A nitrogen header crosses under a row of gas lines and must feed the purge valve of a twin valve body above it. This part is the crossing point. Take x = 0, y = 0 at the middle of the twin body and z = 0 on the deck.

- The header axis is at x = -5, z = 9.5. Its 6 x 0.8 mm tubes must join the part at y = ±20.5 once welded, and the welder needs 6 mm of straight end. Each weld takes up 0.07 mm of each end. Flow must carry on to the next line.
- The valve's underside is at z = 15. It takes nitrogen at x = 15.25.
- It also has a blind, sealed recess at x = -7.5, free to cover an opening.
- Each port needs a C-seal recess, 7.4 x 0.6 mm, open to test helium.
- Two M4 valve screws come down at x = 1.5, y = ±9.5, and reach 5 mm in.
- Neighbouring blocks end at x = -11.65 and start at x = 19.4.
- The 2.5 mm steel deck can be tapped. Design pressure is 10 bar.
- 1,200 are needed a year.

The header has to pass straight through and still feed a port 20 mm to one side. A 4.4 mm bore crosses the block at x = -5. Two 3 mm holes slant down from x = -7.5 and x = 15.25 and meet as a V. The first one cuts into the header, so nitrogen reaches the far port with no plug. The valve's blind recess seals the opening that this drilling leaves.

The block is milled from 316L and electropolished. Its weld stubs are part of it, each 6.32 mm long, to y = ±20.57. The weld takes up 0.07 mm of that, which leaves 6.25 mm and puts the joint at y = ±20.5. Stubs cut to y = ±20.5 would end 0.07 mm short of it once welded. A tongue 10 mm wide carries the feed port beyond the main body, which ends at x = 11.1.

The M3 screws to the deck stand at x = 7, y = ±6.5. At x = 0 their 6 mm head recesses would run into the M4 threads, only 3.4 mm away between centres. At x = 7 there is about 1.3 mm of metal between them.

CAD program (OpenSCAD, mm):

```openscad
// Purge block. The nitrogen header runs through it. The twin valve's two middle screws stand between its two seals.

$fn = 96;
eps = 0.01;

PITCH = 30.5;
BASE = 28.5;
PORT = 7.75;
BORE = 4.6;
SEAL_D = 7.4;
SEAL_DEEP = 0.6;
CLEAR_M3 = 3.4;
CORE_M4 = 3.3;
TAP_DEEP = 7;
CORE_DEEP = 9.5;
POINT = tan(31);  // a drill's point, per mm of radius
// slanted passages, and the height at which they meet
PILOT = 2;
VEE_D = 3;
VEE_Z = 3;
BLOCK_H = 15;
BLOCK_CORNER = 0.5;
MOUNT_X = 7;
MOUNT_Y = 6.5;
MOUNT_SINK = 6;
MOUNT_DEEP = 3.5;
// from a port to the end of its block, and the leak-test groove there
LAND = 3.6;
LEAK_W = 3;
LEAK_DEEP = 0.4;
// carries the centre port across the gap between two blocks
TONGUE_W = 10;
TONGUE_R = 5.5;
CENTRE = PITCH / 2;  // from the middle of a block to a centre port, then to a side port and ends
NEAR = CENTRE - PORT;
END = NEAR + LAND;
BACK = 4.25;
TUBE_D = 6;
TUBE_WALL = 0.8;
TUBE_Z = 9.5;
STUB = 6;
SHRINK = 0.07;  // each end is cut so much longer; the weld takes that up
CUBE = 8;
LEG = PITCH / 2;
SHORT_LEG = CUBE / 2 + STUB;
TUBE_BORE = TUBE_D - 2 * TUBE_WALL;
STUB_END = CENTRE + BACK + STUB;  // from a valve's middle to the weld on the last block of its line
TURN_OFF = STUB_END + LEG;  // and to the middle of a tube fitting welded on there
// under a twin valve
HEADER_X = TURN_OFF - 1.5 * PITCH;
HEADER_END = PITCH - SHORT_LEG + SHRINK;
PURGE_BOLT = [1.5, 9.5];
PORTS = [-NEAR, CENTRE];

// A drilled hole with its point, up along z.
module drilled(d, depth) {
    rotate_extrude()
        polygon([[0, -eps], [d / 2, -eps], [d / 2, depth], [0, depth + d / 2 * POINT]]);
}

module tapped_m4() {
    drilled(CORE_M4, CORE_DEEP);
    translate([0, 0, -eps]) cylinder(r = 2, h = TAP_DEEP + eps);
}

// A slanted hole between two points [x, z].
module slant(start, end) {
    way = end - start;
    translate([start[0], 0, start[1]])
        rotate([0, atan2(way[0], way[1]), 0])
            drilled(VEE_D, norm(way) + 0.3);
}

// Two slanted holes that meet between two ports.
module vee(xs, z = BLOCK_H - SEAL_DEEP, low = VEE_Z) {
    for (x = xs)
        slant([x, z], [(xs[0] + xs[1]) / 2, low]);
}

module plan() {
    offset(r = -TONGUE_R) offset(delta = TONGUE_R) {
        hull() {
            square([2 * END, BASE - 2 * BLOCK_CORNER], center = true);
            square([2 * (END - BLOCK_CORNER), BASE], center = true);
        }
        // the tongue stands on the deck, which the next block's screws hold up under it
        translate([0, -TONGUE_W / 2]) square([CENTRE + LAND, TONGUE_W]);
    }
}

module mount_hole() {
    translate([0, 0, -eps]) cylinder(d = CLEAR_M3, h = BLOCK_H + 2 * eps);
    translate([0, 0, BLOCK_H - MOUNT_DEEP]) cylinder(d = MOUNT_SINK, h = MOUNT_DEEP + eps);
}

module port(x) {
    translate([x, 0, BLOCK_H]) {
        translate([0, 0, -SEAL_DEEP]) cylinder(d = SEAL_D, h = SEAL_DEEP + eps);
        translate([x > 0 ? 0 : -SEAL_D, -LEAK_W / 2, -LEAK_DEEP])
            cube([SEAL_D, LEAK_W, LEAK_DEEP + eps]);
        rotate([180, 0, 0]) drilled(BORE, PILOT);
    }
}

module header(d, length) {
    translate([HEADER_X, 0, TUBE_Z])
        rotate([90, 0, 0])
            cylinder(d = d, h = length, center = true);
}

// Its screws place it within 0.2; the two seals of a component allow 0.4.
module block() {
    difference() {
        union() {
            linear_extrude(BLOCK_H) plan();
            header(TUBE_D, 2 * HEADER_END);
        }
        for (side = [-1, 1]) {
            translate([MOUNT_X, side * MOUNT_Y, 0]) mount_hole();
            translate([PURGE_BOLT[0], side * PURGE_BOLT[1], BLOCK_H])
                rotate([180, 0, 0]) tapped_m4();
        }
        for (x = PORTS) port(x);
        header(TUBE_BORE, 2 * HEADER_END + 2 * eps);
        vee(PORTS);
    }
}

block();
```
